- Holds the hoist cable's connector at the rear right corner of a sheet-metal control box. Fitters must be able to draw it at least 10 mm to the rear without removing the cover.
- Datum: the corner where the cover's outer side and rear faces would meet; the real corner is rounded to 4 mm. Heights are from the connector's centre.
- Connector: square flange, four M3 screws on a 23 mm square, rear barrel up to 20.9 mm. Its centre is 24.4 mm in along the rear face.
- The cover has a 31.5 mm square window there.
- On the cover's side, two M4 threads sit 45 mm forward of the corner, at heights ±9.5.
- Load: plugging, and hand pulls on the cable. Indoors.
- 200 pieces a year.

The connector faces rearwards and the only threads are on the side, so the part is an angle that wraps the corner. One fold in 2 mm S235 does it. The 2 mm inside bend lies clear of the cover's 4 mm corner.

The side leg runs 63 mm forward of the corner and has two 4.5 mm slots with 12 mm of travel. With the M4 screws loosened, the whole angle slides 12 mm to the rear; tightened, they hold it pushed home.

The rear leg has a 22 mm hole for the barrel and four 4.2 mm holes for M3 clinch nuts, since the sheet is too thin for a sound M3 thread. The nuts sit inside the cover's window and slide with the part.

At 32 mm high it covers the window. The blank is laser cut, folded once and powder coated.

The part in CadQuery (millimetres):

```python
"""Carrier. Wraps the cover's rear right corner; it slides out to the rear with the connector as far as its slots and the connector's wires inside the box allow. The origin lies on the cover's outer side face, 32 mm forward of the datum corner and level with the connector's centre; x points out of that side, y to the rear, z up."""

import cadquery as cq

CLEAR = {3: 3.4, 4: 4.5, 5: 5.5, 6: 6.6}  # ISO 273 medium clearance holes
CLINCH_HOLE = {3: 4.2, 4: 5.4, 6: 8.7}  # for self-clinching nuts and standoffs
SHEET_T, BEND_R = 2, 2
CORNER_R = BEND_R + SHEET_T
SHELL_X = 80.4
REAR_Y = 32
CARRIER_H, CARRIER_SCREW_PITCH = 32, 19
CARRIER_FRONT, CARRIER_SCREW_Y, CARRIER_TRAVEL, CARRIER_END_X = -31, -13, 12, 38.5
RECEPTACLE_X = 56
RECEPTACLE_PITCH = 23
RECEPTACLE_HOLE = 22

end = CARRIER_END_X - SHELL_X
carrier = (
    cq.Workplane("XY")
    .moveTo(SHEET_T, CARRIER_FRONT)
    .lineTo(SHEET_T, REAR_Y + SHEET_T - CORNER_R)
    .tangentArcPoint((-CORNER_R, CORNER_R))
    .lineTo(end, REAR_Y + SHEET_T)
    .lineTo(end, REAR_Y)
    .lineTo(-BEND_R, REAR_Y)
    .tangentArcPoint((BEND_R, -BEND_R))
    .lineTo(0, CARRIER_FRONT)
    .close()
    .extrude(CARRIER_H / 2, both=True)
)
carrier = (
    carrier.copyWorkplane(cq.Workplane("YZ", origin=(0, CARRIER_SCREW_Y - CARRIER_TRAVEL / 2, 0)))
    .rarray(1, CARRIER_SCREW_PITCH, 1, 2)
    .slot2D(CARRIER_TRAVEL + CLEAR[4], CLEAR[4])
    .cutBlind(SHEET_T)
)
carrier = (
    carrier.copyWorkplane(cq.Workplane("XZ", origin=(RECEPTACLE_X - SHELL_X, REAR_Y, 0)))
    .circle(RECEPTACLE_HOLE / 2)
    .rarray(RECEPTACLE_PITCH, RECEPTACLE_PITCH, 2, 2)
    .circle(CLINCH_HOLE[3] / 2)
    .cutBlind(-SHEET_T)
)

result = carrier
```
